This part holds a humanoid robot's shoulder drive to the trunk by the drive's back, and the drive turns the arm with up to 14 N m. Take the drive's axis, where it meets that flat 50 mm back, as the datum. Four recesses in the back, 4.9 mm wide and 2.7 mm deep, lie on a 44.5 mm circle at 45° to the vertical; M2.5 screws pass through them into the drive. Cable sockets and plugs, 22 mm wide, lie from 12.5 to 24.5 mm below the axis and end just 0.1 mm short of the back's surface.

The trunk's front and rear plates have inner faces 33 mm either side of the axis, with 4.5 mm holes 21.5 mm below and 12.5 mm above it, 4 mm inboard of the drive's back. A deck lies 25 mm above the axis, with 3.4 mm holes 8 mm either side of it, also 4 mm inboard of the drive's back. The upper rear hole also takes half of a 200 N lift on the carrying handle. Quantity: 1,000 a year.

Everything meets this part on flat faces, so a plate standing between front and rear plates does the job. It is milled from 6061, 66 mm wide, 54.5 mm high and 8 mm thick. The thickness comes from the edges: an M4 thread there keeps 2 mm of metal on each side. The top edge has two M3 threads for the deck.

Thin M2.5 screws shouldn't take the arm's torque in shear. Four round pads, 4.8 mm across and 2.5 mm high, stand in the drive's recesses and key it. At 14 N m each pad takes 14 / (4 x 0.02225) = 157 N, about 14 MPa across its section round the screw hole. The pads are 0.2 mm shorter than the recesses are deep, so the drive still seats on its flat back.

The sockets are almost flush, so a 0.8 mm pocket gives them and their plugs room. The screw heads are sunk 2 mm into the inner face. A 28 mm hole in the middle saves 13 g.

The part in CadQuery (millimetres):

```python
"""Shoulder mount. The shoulder pitch drive is screwed to its outer face by its back.
x points outward, y to the rear and z up; the brief's datum, the drive's axis at its back, lies at (51.8, 0, 261.5)."""

import math
import cadquery as cq

NECK_Z = 292
SHOULDER_Z = 261.5
PITCH = {3: 0.5, 4: 0.7}
CLEARANCE = 2.9
HEAD = 4.5
PAD_CLEAR = 0.2
SOCKET_RELIEF = 0.8
SOCKET = (11, 7, 6)
SOCKET_X = 5.6
SOCKET_INSET = 3
PLUG = (10.6, 5, 5.6)

# The arm's drive
BACK = -55.2
COVER_CIRCLE = 44.5
COVER_SCREW = 2.5
SCALLOP = COVER_SCREW + 0.2
BOARD_D = 45
SOCKET_Y = SOCKET_INSET - BOARD_D / 2

SERVO_HORN_T = 5.5
FRAME_HALF = 33
PITCH_FACE = 107
SHOULDER_MOUNT_T = 8
SHOULDER_MOUNT_Z = 232
MOUNT_SCREWS = (240, 274)
DECK_SCREWS = (-8, 8)
MOUNT_X, DECK_Z = PITCH_FACE + BACK - SHOULDER_MOUNT_T / 2, NECK_Z - SERVO_HORN_T
REAR_PLATE_T = 6


def tapped(places, m, depth):
    """A tapped hole at its major diameter, with the tap drill's run-out and point below."""
    core, end = (m - PITCH[m]) / 2, -depth - 2 * PITCH[m]
    tip = end - core * math.tan(math.radians(20))
    hole = (
        cq.Workplane("XZ")
        .polyline([(0, tip), (core, end), (core, -depth), (m / 2, -depth), (m / 2, 0), (0, 0)])
        .close()
        .revolve(360, (0, 0), (0, 1))
        .val()
    )
    return places.eachpoint(lambda loc: hole.moved(loc), True)


t, outer = SHOULDER_MOUNT_T, MOUNT_X + SHOULDER_MOUNT_T / 2
drive = cq.Workplane("YZ", origin=(outer, 0, SHOULDER_Z))

mount = cq.Workplane("XY", origin=(MOUNT_X, 0, SHOULDER_MOUNT_Z)).box(
    t, 2 * FRAME_HALF, DECK_Z - SHOULDER_MOUNT_Z, centered=(True, True, False)
)

# A shallow pocket clears the bus sockets and their plugs
pocket = (
    drive.center(0, SOCKET_Y + (SOCKET[1] - PLUG[1]) / 2 + 0.5)
    .rect(2 * SOCKET_X + SOCKET[0] + 2.2, SOCKET[1] + PLUG[1] + 3)
    .extrude(-SOCKET_RELIEF)
    .edges("|X")
    .fillet(2.6)
)
mount = mount.cut(pocket)

# Pads that stand in the cover's scallops and locate the drive
pads = (
    drive.workplane(offset=-1)
    .polarArray(COVER_CIRCLE / 2, 45, 360, 4)
    .circle((HEAD + 0.4 - 0.1) / 2)
    .extrude(1 + SCALLOP - PAD_CLEAR)
)
mount = (
    mount.union(pads)
    .faces("<X")
    .workplane(origin=(outer - t, 0, SHOULDER_Z))
    .polarArray(COVER_CIRCLE / 2, 45, 360, 4)
    .cboreHole(CLEARANCE, HEAD + 0.4, t - REAR_PLATE_T)
)

mount = mount.cut(drive.center(0, -3).circle(28 / 2).extrude(-t))

deck = cq.Workplane("XY", origin=(MOUNT_X, 0, DECK_Z))
mount = mount.cut(tapped(deck.pushPoints([(0, y) for y in DECK_SCREWS]), 3, 8))

front = cq.Workplane("XZ", origin=(MOUNT_X, -FRAME_HALF, 0))
rear = cq.Workplane("ZX", origin=(MOUNT_X, FRAME_HALF, 0))
mount = mount.cut(tapped(front.pushPoints([(0, z) for z in MOUNT_SCREWS]), 4, 10))
mount = mount.cut(tapped(rear.pushPoints([(z, 0) for z in MOUNT_SCREWS]), 4, 10))

result = mount
```
